A band saw's two wheels run in an open-sided iron frame. This part closes that side; it comes off for band changes. 2,000 a year; indoors, chips.
- Datum: drive wheel axis; u toward the pivot, v up the frame. Idler at u −437. Wheel lips 140 mm across.
- Frame rim, flat: u −545 to 103, v −109 to 111, with a half-round nose of radius 111.5. The band's edge runs 1.5 mm inside it, the washers on the wheels' hubs 1 mm.
- Above the cutting gap, u −341 to −92, the frame's wall is milled back 5 mm from the rim and bevelled 45°, level over the stock, to take a folded edge.
- Fixing bosses at (−437, −94), (−41, −94), (−187, 90), (93, 48), (−437, 90), (−47, 90).
- Cutting gap to leave open: u −342 to −76, up to v 61; a guide needs it to u −56 below v −23.
- The return run's teeth, at v 68 above the gap, must be covered. Stock passes beneath, level, with the frame leaning 45°.
- Keep clear: u over 70 below v −55 (pivot ear); u 18 to 88 above v 97 (support arm); a 5 mm spring leg at the pivot end, v 12 to 20.
- Fingers must be kept from the wheel beside guide and ear.

The cover carries no load, so it is 1 mm DC01 sheet, laser cut, folded and powder coated. Its outline follows the rim, 648 x 220 mm, and all openings come from the same laser cut.

Above the cutting gap the sheet passes under the return run's teeth and folds back 12 mm at 45°. With the frame's 45° lean this fold lies level over the stock, so it covers the teeth and takes little height.

Two square flanges, each 20 mm high, close the gaps at the wheel. One, 19 mm long, stands 71.5 mm from the wheel's axis beside the guide, 1.5 mm clear of the lip. The other, 22 mm long, stands between pivot ear and wheel. Their corners are cut back. Relief cuts at the folds keep the bends clear of the flat sheet.

Notches at the edge pass the support arm and the spring's leg. Four 4.5 mm holes take M4 screws, and two 6.6 mm holes take M6 hand knobs.

The part in FreeCAD (millimetres):

```python
"""Blade cover.

The drive wheel's axis stands at x = -93, y = 60: x is u - 93 and y is v + 60.
The cover lies on the frame's rim at z = 0, and its flanges rise into the frame along +z. The bow is the frame.
"""

import FreeCAD as App
import Part
from FreeCAD import Vector
from math import copysign, cos, radians, sin, tan

X = Vector(1, 0, 0)
Y = Vector(0, 1, 0)
Z = Vector(0, 0, 1)
WALL_Y = 8
LEAN = 45
STAY_EDGE = 9
COIL_Y = 98.5
DEPTH = 52
BRIDGE_FLARE = 18
RIM_TOP = 171
RIM_LOW = -49
RIM_NOSE = -638
RIM_REAR = 10
THROAT_FRONT, THROAT_FLARE, THROAT_REAR, THROAT_TOP, THROAT_SWEEP, NOTCH_U, NOTCH_V = -448, 13, -172, 103, 10, -149, 37
REAR_FLARE = 3  # in a mitre cut, with the saw swivelled 45 degrees, the rim clears stock 70 high
BRIDGE_RIBS = (-350, -280)
DRIVE_U = -93
WHEEL_V = 60
COVER_T, COVER_RELIEF, BRIDGE_SCREW, TAIL_SCREW = 1, 2, (BRIDGE_RIBS[1], 150), (0, 108)
HEM_U = (-434, -185)
HEM_KNEE = 127
HEM_L = 12
NIP_AT, NIP_R, NIP_SPAN, NIP_H, NIP_BEVEL = 203, 71.5, (-3, 16), 20, (4.5, 7.5)  # a flange of the cover closes the rear guide's notch round the drive wheel
FENCE_U, FENCE_SPAN, FENCE_H, FENCE_BEVEL, EAR_NOTCH = -24, (-18, 4), 20, (6, 16), (-11, 12)  # another stands between the pivot's ear and the drive wheel
COVER_SCREWS, COVER_KNOBS = [(-530, -34), (-134, -34)], [(-530, 150), (-140, 150)]
BRACKET_U = (-66, -14)
STAY_NOTCH_V = 156
CLEAR = {3: 3.4, 4: 4.5, 5: 5.5, 6: 6.6, 8: 9, 10: 11}


def polar(r, angle, z=0):
    return Vector(r * cos(radians(angle)), r * sin(radians(angle)), z)


def outline(*corners):
    """A face through corners (x, y) or (x, y, radius)."""
    edges, ends = [], []
    for before, corner, after in zip(corners[-1:] + corners[:-1], corners, corners[1:] + corners[:1]):
        p = Vector(*corner[:2])
        start = end = p
        arc = None
        if len(corner) == 3 and corner[2]:
            r = corner[2]
            a = (Vector(*before[:2]) - p).normalize()
            b = (Vector(*after[:2]) - p).normalize()
            half = a.getAngle(b) / 2
            start, end = p + a * (r / tan(half)), p + b * (r / tan(half))
            middle = p + (a + b).normalize() * (r / sin(half) - r)
            arc = Part.Arc(start, middle, end).toShape()
        ends.append((start, arc, end))
    for (start, arc, end), following in zip(ends, ends[1:] + ends[:1]):
        if arc:
            edges.append(arc)
        edges.append(Part.makeLine(end, following[0]))
    return Part.Face(Part.Wire(edges))


def oblong(xs, ys, r=0):
    return outline((xs[0], ys[0], r), (xs[1], ys[0], r), (xs[1], ys[1], r), (xs[0], ys[1], r))


def sheet(face):
    """Extrudes a face through the cover's thickness, below z = 0."""
    return face.translated(Z * -COVER_T).extrude(Z * COVER_T)


def side_prism(face, ys):
    """Extrudes a face in x and z along y."""
    return face.rotated(Vector(), X, 90).translated(Y * ys[0]).extrude(Y * (ys[1] - ys[0]))


def bore(d, at):
    return Part.makeCylinder(d / 2, COVER_T, Vector(at[0], at[1], -COVER_T))


def cover_flange(length, angle):
    """The section of a flange that rises from the cover, with its bend; it folds at the origin, and the cover lies toward -x."""
    t, tip, across = COVER_T, polar(length, angle), polar(COVER_T, angle - 90)
    return outline((-COVER_RELIEF, 0), (0, 0, t), (tip.x, tip.y), (tip.x + across.x, tip.y + across.y),
                   (t * tan(radians(angle / 2)), -t, 2 * t), (-COVER_RELIEF, -t))


def cover_fence(place, span, height, bevel, end):
    """A square flange of the cover; the corner at one end of its span is cut back."""
    (foot, back), edge = bevel, span[end]
    inward = edge + copysign(back, span[1 - end] - edge)
    fence = side_prism(cover_flange(height, 90), span)
    corner = outline((edge, foot), (inward, foot + back, 2), (inward, height + 5), (edge, height + 5))
    corner = corner.extrude(Z * COVER_T).rotated(Vector(), Vector(1, 1, 1), 120)  # drawn in y and z
    return fence.cut(corner).transformed(place.toMatrix())


def rim_v(y):
    return (y - WALL_Y) / cos(radians(LEAN)) - DEPTH


front, rear, bridge = THROAT_FRONT + THROAT_FLARE, THROAT_REAR + REAR_FLARE, THROAT_TOP + BRIDGE_FLARE
nip = App.Placement(Vector(DRIVE_U, WHEEL_V, 0), App.Rotation(Z, NIP_AT)) * App.Placement(Vector(NIP_R, 0, 0), App.Rotation())
ear = FENCE_U - COVER_RELIEF
edge, along = nip.multVec(Vector(-COVER_RELIEF, 0, 0)), nip.Rotation.multVec(Y)
notch = [edge + along * t for t in ((NOTCH_U - edge.x) / along.x, (NOTCH_V + 1 - edge.y) / along.y)]
notch = [(p.x, p.y) for p in notch]

# The bow's outline at the rim
low = -DEPTH * tan(radians(LEAN))
r = (RIM_TOP - low) / 2
bow = Part.makePolygon([Vector(RIM_NOSE + r, low), Vector(RIM_REAR, low), Vector(RIM_REAR, RIM_TOP), Vector(RIM_NOSE + r, RIM_TOP)])
nose = Part.Arc(Vector(RIM_NOSE + r, RIM_TOP), Vector(RIM_NOSE, low + r), Vector(RIM_NOSE + r, low)).toShape()
cover = sheet(Part.Face(Part.Wire(bow.Edges + [nose])))

cuts = [
    sheet(outline((front, -60), (NOTCH_U, -60), *notch, (rear, NOTCH_V + 1, 4), (rear, bridge, 10),
                  (front - THROAT_SWEEP, bridge, 7), (front, bridge - 40, 60))),
    sheet(oblong(HEM_U, (bridge, HEM_KNEE + COVER_RELIEF))),
    sheet(oblong((RIM_NOSE - 10, RIM_REAR + 10), (RIM_LOW - 10, RIM_LOW))),
    sheet(outline((ear, -70), (30, -70), (30, EAR_NOTCH[1]), (*EAR_NOTCH, 8), (ear, FENCE_SPAN[1] + 1))),
    sheet(oblong((BRACKET_U[0] - STAY_EDGE - COVER_RELIEF, 30), (STAY_NOTCH_V, RIM_TOP + 10), 2)),
    sheet(oblong((-3, 30), (rim_v(COIL_Y - 10), rim_v(COIL_Y + 8)), 4)),
]
for at in (*COVER_SCREWS, BRIDGE_SCREW, TAIL_SCREW):
    cuts.append(bore(CLEAR[4], at))
for at in COVER_KNOBS:
    cuts.append(bore(CLEAR[6], at))
for tool in cuts:
    cover = cover.cut(tool)

hem = side_prism(cover_flange(HEM_L, LEAN), (HEM_U[0] + COVER_RELIEF, HEM_U[1] - COVER_RELIEF))
hem = hem.transformed(App.Placement(Vector(0, HEM_KNEE, 0), App.Rotation(Z, -90)).toMatrix())
nip_fence = cover_fence(nip, NIP_SPAN, NIP_H, NIP_BEVEL, 1)
ear_fence = cover_fence(App.Placement(Vector(FENCE_U, 0, 0), App.Rotation()), FENCE_SPAN, FENCE_H, FENCE_BEVEL, 0)

result = cover.multiFuse([hem, nip_fence, ear_fence]).removeSplitter()
Part.show(result)
```
